This is the plain rear wall of a cabinet's upper part, with no door or opening. It keeps hands and dust out, and helps to carry the roof sheet.

Use the wall's outer face and its middle as datum, with heights from the floor. Below, it stands on a level trim band at 941 mm, with M5 threads at ±180 mm, 36 mm behind the face. At both sides it meets corner covers whose edges are 375 mm from the middle. Their faces rise to 1,780 mm, then slope back 18 mm to a level top at 1,798.5 mm. The slopes meet this wall's in a mitre, from 385 mm off the middle at the bottom to about 377 mm at the top. The joints should vanish under paint. The roof lies on that top, is removable, and has screws above the same two positions.

Frame posts stand 60 mm behind the face and must not be touched when someone leans on the wall with 200 N. One per cabinet, 60 a year.

A plain wall with a level foot, a sloping eave and a level top is one sheet with three lengthwise folds. I take 1.5 mm DC01, laser cut and folded. The wall is 750 mm wide and butts against the corner covers. The eave is mitred, but does not touch theirs: the gap is about 0.9 mm at the inner face and 1.8 mm at the outer, and under each end of the eave a slot about 2 mm high and 10 mm long stays open. Both must be filled with welding rod over a copper backing. At the fold above the eave the gap widens to 5 to 6 mm, and at the foot the corner covers' edges end 3 mm above the band, which leaves a slot 10 mm long beside each end of the wall. These need slips of the same sheet welded in, at the foot flush with its underside; then all seams can be ground and painted over.

Both flanges end 46 mm behind the face: 10 mm past the screw row and 14 mm short of the posts. The lower one has 5.5 mm holes for screws into the band. The upper one has 6.4 mm holes for pressed-in M5 nuts, so the roof comes off from above.

The folds stiffen top and bottom, and the corner covers hold the sides. Treated as a flat plate supported at its edges, the wall gives about 22 mm under 200 N in the middle, well short of the posts.

The part in CadQuery (millimetres):

```python
"""Hood back."""

from math import atan2, pi, hypot, radians, tan
import cadquery as cq

HEIGHT = 1800
HALF_X, CHAMFER = 515, 130  # plan of plinth, band and hood
BEVEL = 18  # at the plinth's foot and at the eave
BAND_TOP = 941
EAVE = 1780
SKIN = 1.5
TRIM = 2
WING, SHUT_LINE = 10, 0.5  # a corner cover's reach round its bends, and the gap to the next skin
MITRE = tan(radians(22.5))
END = HALF_X - CHAMFER  # half width of the face
FLANGE, ROW = 46, 36  # flanges at waist and roof and their screws
HOOD_SCREWS = [(-180, ROW), (180, ROW)]
ROOF = HEIGHT - SKIN
CLINCH = {4: 5.4, 5: 6.4, 8: 10.5}  # holes for clinch nuts
CLEAR = {3: 3.4, 4: 4.5, 5: 5.5, 6: 6.6, 8: 9, 10: 11}

BEND = 2 * SKIN  # outer radius of the bends
UPRIGHT = END - WING  # half width of the upright


def mitred(y):
    """Half width of the mitred sheet at depth y."""
    return END - y * MITRE - SHUT_LINE


# the folded sheet
back = (
    cq.Workplane("YZ")
    .polyline([(FLANGE, BAND_TOP), (0, BAND_TOP), (0, EAVE), (BEVEL, ROOF), (FLANGE, ROOF)])
    .close()
    .extrude(UPRIGHT, both=True)
    .edges("|X and (not >Y)")
    .fillet(BEND)
    .faces("|X or >Y")
    .shell(-SKIN)
)

# the bevel at the eave reaches out to its neighbours
rise = ROOF - EAVE
slope = hypot(BEVEL, rise)
lean = atan2(BEVEL, rise)
start = BEND * tan(lean / 2)
roof_bend = BEND * tan((pi / 2 - lean) / 2)
stop = slope - roof_bend
inset = SKIN * rise / slope
p, q = (mitred(s * BEVEL / slope + inset) for s in (start, stop))
bevel = (
    cq.Workplane(cq.Plane(origin=(0, 0, EAVE), xDir=(1, 0, 0), normal=(0, -rise, BEVEL)))
    .polyline([(-p, start), (p, start), (q, stop), (-q, stop)])
    .close()
    .extrude(-SKIN)
)
back = back.union(bevel)

# mitred ends of the flanges
for z, y in ((BAND_TOP - TRIM, BEND), (ROOF - TRIM, BEVEL + roof_bend)):
    for side in (-1, 1):
        corner = (
            cq.Workplane("XY", origin=(0, 0, z))
            .polyline([
                (side * UPRIGHT, y),
                (side * mitred(FLANGE), FLANGE),
                (side * END, FLANGE),
                (side * END, y),
            ])
            .close()
            .extrude(2 * TRIM)
        )
        back = back.cut(corner)

# hood screws and roof nuts
for z, d in ((BAND_TOP + TRIM, CLEAR[5]), (ROOF, CLINCH[5])):
    holes = cq.Workplane("XY", origin=(0, 0, z)).pushPoints(HOOD_SCREWS).circle(d / 2).extrude(-TRIM)
    back = back.cut(holes)

result = back
```
